Each cutter spindle of a mower hangs under a 3 mm steel deck. This part holds its two bearings. The datum is the deck's underside, and depths count downward.

1. Bearings: two sealed 6205 (25 x 52 x 15). Shaft shoulder and spacer put them at 0 to 15 and at 45 to 60 mm. Their outer rings must stay in place along the shaft.
2. Deck: a 36 mm hole for the shaft, and four 11 mm holes on a 92 mm circle, reached from above only.
3. Load: if a blade is lost at 3,600 rpm, 6.5 kN turns with the shaft at a depth of 87 mm until the blades stop.
4. Room: a rotating bar starts at a depth of 67 mm. Its bolts sweep past outside a radius of 100 mm.
5. Wet grass, sand and blows from stones.
6. 600 a year.

The bearings need two seats in line, and the deck needs a broad foot. One casting gives both. I choose ductile iron, since grey iron could crack when a stone hits it.

The flange is 116 mm across and 12 mm thick, tapped M10 in four places, so the bolts go in from above without nuts. The body tapers from 70 to 66 mm and ends at 60 mm, 7 mm above the bar. Each seat is 15 mm deep with a shoulder, and 30 mm between the shoulders matches the spacer. Between them a 46 mm bore is left as cast round a core.

A lost blade bends the body under the flange with 6.5 kN x 75 mm = 490 N m. Over 23,400 mm³ that is 21 MPa, so strength doesn't set the walls. At the seats 7 mm is left, which casts soundly and keeps them round. A 4 mm radius eases the corner under the flange.

The model, in CadQuery:

```python
"""Spindle housing."""

import cadquery as cq

B6205 = (25, 33.6, 52, 15)
PRESS = 0.01
HOUSING_FLANGE, HOUSING_T, HOUSING_D, HOUSING_L, HOUSING_BORE, HOUSING_BOLTS = 116, 12, 66, 60, 46, 92


def seat(bearing, face, way):
    """A bearing seat from its shoulder to its chamfered mouth at z = face."""
    r = (bearing[2] - PRESS) / 2
    return [(r, face - way * bearing[3]), (r, face - way * 0.6), (r + 0.6, face)]


HOUSING_SKIN = [(HOUSING_FLANGE / 2, -HOUSING_T), (HOUSING_D / 2 + 2, -HOUSING_T), (HOUSING_D / 2, -HOUSING_L)]
SPINDLE_HOUSING = [
    (HOUSING_BORE / 2, -B6205[3]),
    *seat(B6205, 0, 1),
    (HOUSING_FLANGE / 2, 0),
    *HOUSING_SKIN,
    *seat(B6205, -HOUSING_L, -1)[::-1],
    (HOUSING_BORE / 2, B6205[3] - HOUSING_L),
]

result = (
    cq.Workplane("XZ")
    .polyline(SPINDLE_HOUSING)
    .close()
    .revolve(360, (0, 0, 0), (0, 1, 0))
    # root of the flange
    .edges("%CIRCLE")
    .filter(lambda e: abs(e.radius() - (HOUSING_D / 2 + 2)) < 1e-3)
    .fillet(4)
    # flange bolts
    .copyWorkplane(cq.Workplane("XY"))
    .polarArray(HOUSING_BOLTS / 2, 45, 360, 4)
    .hole(10)
)
```
